Pressed to talk and released to listen, this button sits in the back of a toy radio and works a switch deep inside; depths are from the outer face of the back. Its pocket is 16.4 x 20.4 mm at the inner end, with side walls that end 15.4 mm deep and a floor 14 mm deep, broken across the middle by a window 6.4 mm high; on the same axis the switch's 3 mm square plunger waits 16 mm deep, with 3 mm of stroke and a 4 N return spring. The button goes in from outside after the case is closed, must be found by touch, and takes 50 N from a thumb without loading the switch; the year's need is 100,000.

The switch has 3 mm of stroke, so the button gets 2.5 mm. Its skirt then lands on the pocket's floor, and the 50 N goes into the case. It stands 3 mm proud at rest and 0.5 mm when pressed.

It is moulded in ABS as a cap of 16 x 20 mm with 1.2 mm walls and a 2 mm roof. Two legs, 4 mm wide, pass through the window, and their barbs catch behind the ends of the side walls. To go in, each leg bends 0.6 mm over 11.9 mm, a strain of 3 x 1.2 x 0.6 / (2 x 11.9²) = 0.8 per cent, which ABS stands. Slits beside the legs give them that length.

A stem of cross section reaches the plunger, stiff without a thick core that would mark the top. The switch's own spring brings the button back to its barbs. Shallow grooves give the thumb a hold.

The model, in build123d:

```python
"""Talk button, at rest in its place in the radio. y runs out through the back, whose outer face is at y = 22, so a depth is 22 - y; z is up."""

from functools import cache
from build123d import *

DRAFT, PIN_DRAFT = 1, 0.5
BACK_Y = 22
TALK_X, TALK_Z, TALK_W, TALK_H, TALK_PROUD, TALK_TRAVEL = 18, 82, 16, 20, 3, 2.5
KEY_X = -18
KEY_Z = 82
KEY_W = 14
KEY_H = 12
POCKET_Y = 8
HOOK_Y = 6.6
CAP_WALL = 1.2
CAP_ROOF = 2
STEM_W = 5
LEG_W, LEG_ROOT_Y, SLIT_W, BARB, BARB_L = 4, 18.5, 1.2, 0.8, 2.4
PLUNGER_TIP_Y = 6


def facing(y, way, x=0, z=0):
    """A sketch plane at y, about (x, z), that looks to the back (way > 0) or to the front; its y is up."""
    way = 1 if way > 0 else -1
    return Plane((x, y, z), x_dir=(-way, 0, 0), z_dir=(0, way, 0))


def slab(x0, x1, z0, z1, y0, y1, draft=DRAFT):
    """A block that has these sizes at y0 and narrows toward y1."""
    with BuildPart() as block:
        with BuildSketch(facing(y0, y1 - y0, (x0 + x1) / 2, (z0 + z1) / 2)):
            Rectangle(abs(x1 - x0), z1 - z0)
        extrude(amount=abs(y1 - y0), taper=draft)
    return block.part


def cap_block(x, z, w, h, grown, y, draft):
    """The plan of a push button as it is at its barbs, grown on all sides and drawn back to y."""
    return slab(x - w / 2 - grown, x + w / 2 + grown, z - h / 2 - grown, z + h / 2 + grown, HOOK_Y, y, draft)


BUTTONS = {"talk": (TALK_X, TALK_Z, TALK_W, TALK_H), "key": (KEY_X, KEY_Z, KEY_W, KEY_H)}


@cache
def button_skin(name, top):
    with BuildPart() as skin:
        add(cap_block(*BUTTONS[name], 0, top, PIN_DRAFT))
        fillet([e for e in skin.edges() if e.center().Y > HOOK_Y + 0.01], 1)
    return skin.part


name = "talk"
top = BACK_Y + TALK_PROUD
travel = TALK_TRAVEL
tip = PLUNGER_TIP_Y

x, z, w, h = BUTTONS[name]
roof = top - CAP_ROOF
with BuildPart() as button:
    add(button_skin(name, top))
    add(cap_block(x, z, w, h, -CAP_WALL, roof, PIN_DRAFT), mode=Mode.SUBTRACT)
    for side in (-1, 1):
        edge = z + side * LEG_W / 2
        add(slab(x - w, x + w, *sorted((edge, edge + side * SLIT_W)), HOOK_Y, LEG_ROOT_Y, PIN_DRAFT), mode=Mode.SUBTRACT)
        add(slab(x - w, x + w, *sorted((edge + side * SLIT_W / 2, edge + side * h)), HOOK_Y, POCKET_Y + travel, 0), mode=Mode.SUBTRACT)
        barb = [(-CAP_WALL, 0), (BARB, 0), (BARB, 0.4), (-0.3, BARB_L), (-CAP_WALL, BARB_L)]
        with BuildSketch(Plane.XY.offset(z)):
            Polygon(*[(x + side * (w / 2 + out), HOOK_Y - down) for out, down in barb], align=None)
        extrude(amount=LEG_W / 2, both=True)
    for wide, high, end in ((STEM_W, CAP_WALL, tip), (CAP_WALL, STEM_W, tip + 1.5)):
        add(slab(x - wide / 2, x + wide / 2, z - high / 2, z + high / 2, end, roof + 0.5, -PIN_DRAFT))
    with BuildSketch(facing(top, -1, x, z)):  # finger grooves
        with GridLocations(1, 3, 1, h // 4):
            SlotOverall(w - 5, 1.2)
    extrude(amount=0.3, mode=Mode.SUBTRACT)

result = button.part
```
